Two arms of a spraying drone carry a hose to a nozzle at the tip. Halfway along, the hose has to be fixed to the arm so that it can't flap into the propeller.

The arm is a carbon tube, 25 mm outside with a 1 mm wall; its axis is the datum. The hose is polyurethane, 6 mm outside, and should run parallel to it at one side. Both may already be fitted at their ends, so the clip must close round them from two sides.

Propeller blades sweep at least 50 mm above the tube's axis. When the arm is folded, a leg lies 24 mm below it. The load is only the hose's weight and shaking, with pesticide and sun. The clip must neither slide along the tube nor crush it.

One clip per arm, each in two halves: 4,000 halves a year.

Since the clip closes from two sides, I split it through the axes of tube and hose. Each half is then the same shape, turned over, and one mould makes both. It is injection moulded in glass-filled nylon.

A half is 9 mm wide, with a 25 mm saddle for the tube and a 6 mm one for the hose, about 2 mm thick round each. The hose's axis lies 18 mm from the tube's, which leaves 2.5 mm between the two. The clip reaches less than 15 mm above and below the tube's axis, clear of blades and leg.

Two M3 screws with nuts close it, one outside the hose and one on the tube's far side, so both saddles are pulled shut. Each half stops 0.2 mm short of the middle. The screws can therefore close at most 0.4 mm, enough to grip but a limit on how far tube and hose can be squeezed. Everything opens toward the split, so the mould needs no slides.

The part in OpenSCAD (millimetres):

```openscad
// Hose clip.

$fn = 96;

DRAFT = 1;
SPLIT = 0.2;  // each half of a clamp stands this far from the middle, and grips as the screws draw it shut
M3_CLEAR = 3.4;
TUBE_D = 25;
CLIP_W = 9;
CLIP_SCREWS_Y = [26, -18.5];
CLIP_H = 5.5;
HOSE_Y = 18;
HOSE_D = 6;
eps = 0.01;

// A round bar or hole of diameter d along x, centred on x = 0.
module rod(d, y, length) {
    translate([0, y, 0])
        rotate([0, 90, 0])
            cylinder(d = d, h = length, center = true);
}

// The upper half-space of the clip; its sides narrow by the draft on their way up.
module drafted_envelope() {
    bottom = CLIP_W / 2;
    top = bottom - TUBE_D * tan(DRAFT);
    rotate([90, 0, 0])
        linear_extrude(height = 80, center = true)
            polygon([
                [-bottom, SPLIT],
                [bottom, SPLIT],
                [top, SPLIT + TUBE_D],
                [-top, SPLIT + TUBE_D]
            ]);
}

module body() {
    width = CLIP_W + 2 * eps;
    intersection() {
        union() {
            rod(TUBE_D + 4.4, 0, width);
            rod(HOSE_D + 4, HOSE_Y, width);
            translate([-width / 2, CLIP_SCREWS_Y[1], 0])
                cube([width, CLIP_SCREWS_Y[0] - CLIP_SCREWS_Y[1], 2.8]);
        }
        drafted_envelope();
    }
}

// A round screw boss; it narrows by the draft on its way up.
module screw_boss() {
    h = CLIP_H - SPLIT;
    r = (CLIP_W - 1) / 2;
    translate([0, 0, SPLIT])
        cylinder(r1 = r, r2 = r - h * tan(DRAFT), h = h);
}

difference() {
    union() {
        body();
        for (y = CLIP_SCREWS_Y)
            translate([0, y, 0])
                screw_boss();
    }
    for (y = CLIP_SCREWS_Y)
        translate([0, y, 0])
            cylinder(d = M3_CLEAR, h = CLIP_H + eps);
    rod(TUBE_D, 0, 2 * CLIP_W);
    rod(HOSE_D, HOSE_Y, 2 * CLIP_W);
}
```
